Each flap of our flying boat hangs on two arms below the wing. From the pivot, with the flap stowed: the flap's flat underside is 130 mm up. A slot right through it, 5.3 wide with 2.5 mm corners, runs from 48 to 88 mm aft. The flap is 17 to 24.5 mm thick there. The pivot is a 5 mm screw in a flanged plain bush, 7 mm outside, pressed into the arm. The push rod's M3 bolt belongs 43 mm aft and 81 up; only the outer arm of a pair uses it, but I'd like one part for all four positions. The servo can put 31 N m through that arm at its peak, with the flap fully down at 35°. Spray hits it directly. Sixteen a year.

The arm is flat, so 5 mm 6061-T6 plate and a laser give the whole outline; only the bush's bore is reamed, to 7 mm. Paint keeps the salt off.

The tab is 35 mm long, so it clears the slot's rounded corners, and it fills the flap's full thickness to give the glue the most area. Shoulders 5 mm wider at each end rest under the flap and set its height.

From there the blade tapers from 45 mm to a 20 mm eye round the bush. At the rod's hole it is still about 32 mm across. Even if the full 31 N m bent that section, 31,000 / 853 gives 36 MPa, so the thickness follows from the slot and from sideways stiffness, not from strength.

Every arm has the 3.1 mm rod hole. That costs nothing, and one part then fits inner and outer places on both sides.

The model, in build123d:

```python
"""Flap arm, stowed: x runs forward, y up and z through the plate; the pivot lies at (-340, 500)."""

from build123d import *

GLUE = 0.1


def polygon(*points):
    return Face(Wire.make_polygon(points))


FLAP_PIVOT = (-340, 500)
FLAP_FLAT = 630
FLAP_SECTION = ((-384, 630), (-377, 637), (-380.5, 643), (-402, 652), (-435, 653.5), (-510, 631.6), (-510, 630))
FLAP_SLOT_Y, FLAP_PIN = (-428, -388), (-383, 581)
FITTING_T, PIN_HOLE = 5, 3.1  # the plate's thickness, and the hole for the rod's M3 bolt
CUTTER_R = 2.5


def disc(y, z, d):
    return Face(Wire.make_circle(d / 2, Plane((y, z, 0))))


def flap_face():
    p = FLAP_SECTION
    return Face(Wire([Edge.make_three_point_arc(*p[:3]), Edge.make_three_point_arc(*p[2:5]), *(Edge.make_line(a, b) for a, b in zip(p[4:], (*p[5:], p[0])))]))


section = flap_face()
slot = FLAP_SLOT_Y
flat = FLAP_FLAT
eye = FLAP_PIVOT
eye_r = 10
bore = 7
pins = [FLAP_PIN]

y0, y1 = slot[0] + CUTTER_R, slot[1] - CUTTER_R
out = (Vector((y0 + y1) / 2, flat) - Vector(eye)).normalized().rotate(Axis.Z, 90) * (eye_r - 0.3)
with BuildPart() as fitting:
    with BuildSketch():
        add(section & polygon((y0, flat - 1), (y1, flat - 1), (y1, flat + 50), (y0, flat + 50)))
        add(polygon((y0, flat + 1), (y0, flat - GLUE), (y0 - 5, flat - GLUE), Vector(eye) + out, Vector(eye) - out, (y1 + 5, flat - GLUE), (y1, flat - GLUE), (y1, flat + 1)))
        with Locations(eye):
            Circle(eye_r)
            Circle(bore / 2, mode=Mode.SUBTRACT)
        for pin in pins:
            add(disc(*pin, PIN_HOLE), mode=Mode.SUBTRACT)
    extrude(amount=FITTING_T, dir=(0, 0, 1))

result = fitting.part
```
